Design the wheel that turns the rubber belt round at the undriven end of a track module.

The belt must run at a diameter of 114 mm, the same as on the drive drum. It is 64 mm wide. On its inside are two rows of lugs, 8 mm high, whose inner faces stand 40 mm apart; they must pass on either side of the wheel and keep the belt on it.

The wheel turns on a fixed axle on two sealed 6001 bearings (12 x 28 x 8). A collar on the axle holds their inner rings 22 mm apart, centred on the belt. At worst the belt pulls with 400 N while the ground pushes up with 147 N, at 83 rpm. Wet soil and fertiliser get everywhere. Keep it light: two people lift the machine. 80 a year.

Acetal doesn't corrode, and the belt's lugs can rub along it without lubrication. At 80 a year it is turned from bar and then milled.

The wheel is 38 mm wide, which leaves 1 mm to the lugs on each side. Each bearing seat is 8 mm deep and bored to 27.91, so it is 0.09 tight, because plastic gives. Between the seats the bore narrows to 24 mm, and these shoulders stop the outer rings level with the axle's collar.

Solid, it would be needlessly heavy. Six pockets in each face, 16.5 mm deep, take out about 0.25 kg. They leave a 5 mm web in the middle, six 5 mm ribs, a 7 mm rim under the belt and 7 mm round the bearings. The pockets' 5.5 mm corners let a 10 mm cutter through.

The part in CadQuery (millimetres):

```python
"""Idler."""

import math
import cadquery as cq

EDGE = 0.4  # lead-in on turned edges
WHEEL_D = 114
WHEEL_HALF = 19
IDLER_POCKETS, POCKET_RING, POCKET_DEEP, POCKET_RIB, POCKET_R = 6, (21, 50), 16.5, 5, 5.5
BORE_D, SEAT_D, SEAT_DEEP = 24, 27.91, 8


def idler_pocket():
    """One pocket between two of the idler's ribs, about +x."""
    corners = []
    for r in POCKET_RING:
        angle = math.pi / IDLER_POCKETS - math.asin(POCKET_RIB / 2 / r)
        corners.append((r * math.cos(angle), r * math.sin(angle)))
    (xi, yi), (xo, yo) = corners
    return (
        cq.Workplane("XY")
        .moveTo(xi, -yi)
        .lineTo(xo, -yo)
        .threePointArc((POCKET_RING[1], 0), (xo, yo))
        .lineTo(xi, yi)
        .threePointArc((POCKET_RING[0], 0), (xi, -yi))
        .close()
        .extrude(POCKET_DEEP)
        .edges("|Z")
        .fillet(POCKET_R)
    )


part = (
    cq.Workplane("XY")
    .cylinder(2 * WHEEL_HALF, WHEEL_D / 2)
    .faces(">Z")
    .workplane()
    .cboreHole(BORE_D, SEAT_D, SEAT_DEEP)
    .faces("<Z")
    .workplane()
    .hole(SEAT_D, SEAT_DEEP)
)
part = part.faces("<Z or >Z").edges().chamfer(EDGE)
part = part.edges(cq.selectors.RadiusNthSelector(0)).chamfer(EDGE)

pocket = idler_pocket()
for z in (-WHEEL_HALF, WHEEL_HALF - POCKET_DEEP):
    for k in range(IDLER_POCKETS):
        part = part.cut(pocket.rotate((0, 0, 0), (0, 0, 1), k * 360 / IDLER_POCKETS).translate((0, 0, z)))

result = part
```
